Two rails, one a side, follow the deck edge of a small boat and carry its solar panel and a camera frame. Four are needed a year.

Positions are forward of the transom / out from the centreline, in mm:

- Posts, 95 mm high, each with one 6.3 mm screw upright into its top: 45/447, 826/529, 1595/479, 2300/216.
- Panel clamps, upright M6 bolts: 332/490 and 1028/532. The panel weighs 11 kg and needs a flat seat.
- Camera frame, level M6 bolts square to the rail: 1920/387 and 2070/329.
- The line through these points has a radius of 5622 mm up to 1020, runs straight to 1080, then has a radius of 2512 mm.
- Someone may lean on it with 300 N between posts.
- Salt spray and full sun.

Panel and frame both want flat faces, so I use rectangular tube, 20 mm wide and 30 mm high with a 2 mm wall. The longest span is 785 mm. A 300 N lean at its middle gives 300 x 0.785 / 4 = 59 N m. The weakest section, bent sideways through a level bolt hole, keeps about 900 mm³, so the stress stays below 70 MPa, well within 6063-T6.

The radii are large, so the tube is rolled cold, with 35 mm left straight beyond each end post. Rolling needs no dedicated tool, which suits four rails a year.

All holes are 6.6 mm and are drilled in a jig after rolling, so they land on the curve as it really is. They pass right through both walls. That makes the rail symmetrical top to bottom: turned over, the same piece fits the opposite side. The bare alloy stands up well to salt spray, except where the stainless screws, bolts and nuts touch it: wet with salt, they corrode it round the holes. They must go in with insulating jointing paste on their shanks and under heads, washers and nuts.

CAD program (CadQuery, mm):

```python
"""Rail."""

from math import asin, cos, sin
import cadquery as cq

HALF_BEAM = 510
WAIST = (1020, 1080)  # the sides run straight between these stations
AFT_R, FORE_R = 5600, 2490  # the sides in plan
RAIL_W, RAIL_H, RAIL_WALL, RAIL_OUT, RAIL_END = 20, 30, 2, 22, 35
STANCHIONS = (45, 826, 1595, 2300)
PANEL = (1480, 670, 35)
PANEL_AFT = 345
CLIP_HOLE = 13
CLIP_STATIONS = (PANEL_AFT - CLIP_HOLE, PANEL_AFT + PANEL[1] + CLIP_HOLE)
FRAME_BOLTS = (1920, 2070)


def sheer_at(y, out=0):
    """Half breadth and heading at station y, of the line that runs so far outside the sheer."""
    radius, ahead = (AFT_R, min(y - WAIST[0], 0)) if y < WAIST[1] else (FORE_R, y - WAIST[1])
    angle = asin(ahead / (radius + out))
    return HALF_BEAM - radius + (radius + out) * cos(angle), angle


def beside_rail(y, across, along=0):
    """A point so far outside and ahead of the rail's middle at station y."""
    x, angle = sheer_at(y, RAIL_OUT)
    return (x + across * cos(angle) - along * sin(angle), y + across * sin(angle) + along * cos(angle))


def sheer_line(across, straight):
    """Points along one side of the rail, from aft to fore, with a straight length at each end."""
    aft, fore = STANCHIONS[0], STANCHIONS[-1]
    a, b = beside_rail(aft, across), beside_rail(fore, across)

    def point(y):
        return (sheer_at(y, RAIL_OUT + across)[0], y)

    return [
        beside_rail(aft, across, -straight),
        a,
        point((a[1] + WAIST[0]) / 2),
        point(WAIST[0]),
        point(WAIST[1]),
        point((WAIST[1] + b[1]) / 2),
        b,
        beside_rail(fore, across, straight),
    ]


def rail_strip(half, straight):
    """Plan of a bar that follows the sheer, with a straight length at each end."""
    p = sheer_line(-half, straight)
    q = sheer_line(half, straight)[::-1]
    return (
        cq.Workplane("XY")
        .moveTo(*p[0])
        .lineTo(*p[1])
        .threePointArc(p[2], p[3])
        .lineTo(*p[4])
        .threePointArc(p[5], p[6])
        .lineTo(*p[7])
        .lineTo(*q[0])
        .lineTo(*q[1])
        .threePointArc(q[2], q[3])
        .lineTo(*q[4])
        .threePointArc(q[5], q[6])
        .lineTo(*q[7])
        .close()
    )


RAIL_HOLES = [(sheer_at(y, RAIL_OUT)[0], y) for y in STANCHIONS + CLIP_STATIONS]


def across_rail(y):
    """Workplane in the rail's middle at station y, facing outward."""
    x, angle = sheer_at(y, RAIL_OUT)
    return cq.Workplane(cq.Plane(origin=(x, y, 0), xDir=(0, 0, 1), normal=(cos(angle), sin(angle), 0)))


def make_rail():
    half = RAIL_W / 2
    rail = rail_strip(half, RAIL_END).extrude(RAIL_H / 2, both=True)
    rail = rail.cut(rail_strip(half - RAIL_WALL, RAIL_END + 1).extrude(RAIL_H / 2 - RAIL_WALL, both=True))
    rail = rail.cut(cq.Workplane("XY").pushPoints(RAIL_HOLES).circle(6.6 / 2).extrude(RAIL_H, both=True))
    for y in FRAME_BOLTS:
        rail = rail.cut(across_rail(y).circle(6.6 / 2).extrude(RAIL_W, both=True))
    return rail


result = make_rail()
```
